A small DC motor drives our turntable's belt, and its hum must not reach the plinth. This part joins the motor to three rubber grommets.

Take the motor's shaft as the datum. The motor weighs 70 g and has a 32 mm can. Its face carries a boss 7 mm across and 2 mm high, and two M2.5 threads, 4 mm deep, at 8.5 mm either side of the shaft along x. The grommets sit at 23.5 mm radius, at 75°, 195° and 315° from x. Each has a groove 6 mm across and 1.2 mm wide.

The part lies in a round recess 61 mm across, and the pulley's hub turns 2.9 mm above the grooves. The belt pulls sideways with a newton or so. Volume: 20,000 a year, indoors.

The grommets' grooves are 1.2 mm wide, so I use 1.2 mm sheet: DC01 steel, pierced and blanked in one stroke and then zinc-plated. With a 70 g motor, stiffness and strength are not in question.

The outline is the triangle through the three grommet centres, grown by 6 mm with round corners. That leaves 3 mm of metal round each 6 mm hole, two and a half thicknesses, enough for clean piercing. The corners reach 29.5 mm from the shaft, 1 mm inside the recess, so the plate can move on its rubber without touching.

A 7.2 mm hole centres the plate on the motor's boss. The two screw holes are 2.9 mm, which gives the M2.5 screws play, so that the boss does the locating. The plate stays flat, with no bends, and needs only tumbling to take off its burrs.

The part in CadQuery (millimetres):

```python
"""Motor plate."""

from math import cos, radians, sin
import cadquery as cq

MOTOR_WAY = 135
MOTOR_SCREWS = (-8.5, 8.5)
GROMMET_R = 23.5
MOTOR_PLATE = 1.2


def polar(r, angle, at=(0, 0)):
    return at[0] + r * cos(radians(angle)), at[1] + r * sin(radians(angle))


GROMMETS = [polar(GROMMET_R, MOTOR_WAY + 60 + 120 * k) for k in range(3)]
MOTOR_PLATE_R, MOTOR_PLATE_HOLES = 6, [(7.2, (0, 0)), *[(2.9, (x, 0)) for x in MOTOR_SCREWS], *[(6, p) for p in GROMMETS]]

plate = cq.Workplane("XY").polyline(GROMMETS).close().offset2D(MOTOR_PLATE_R).extrude(MOTOR_PLATE)
for d, place in MOTOR_PLATE_HOLES:
    plate = plate.cut(cq.Workplane("XY").center(*place).circle(d / 2).extrude(MOTOR_PLATE))

result = plate
```
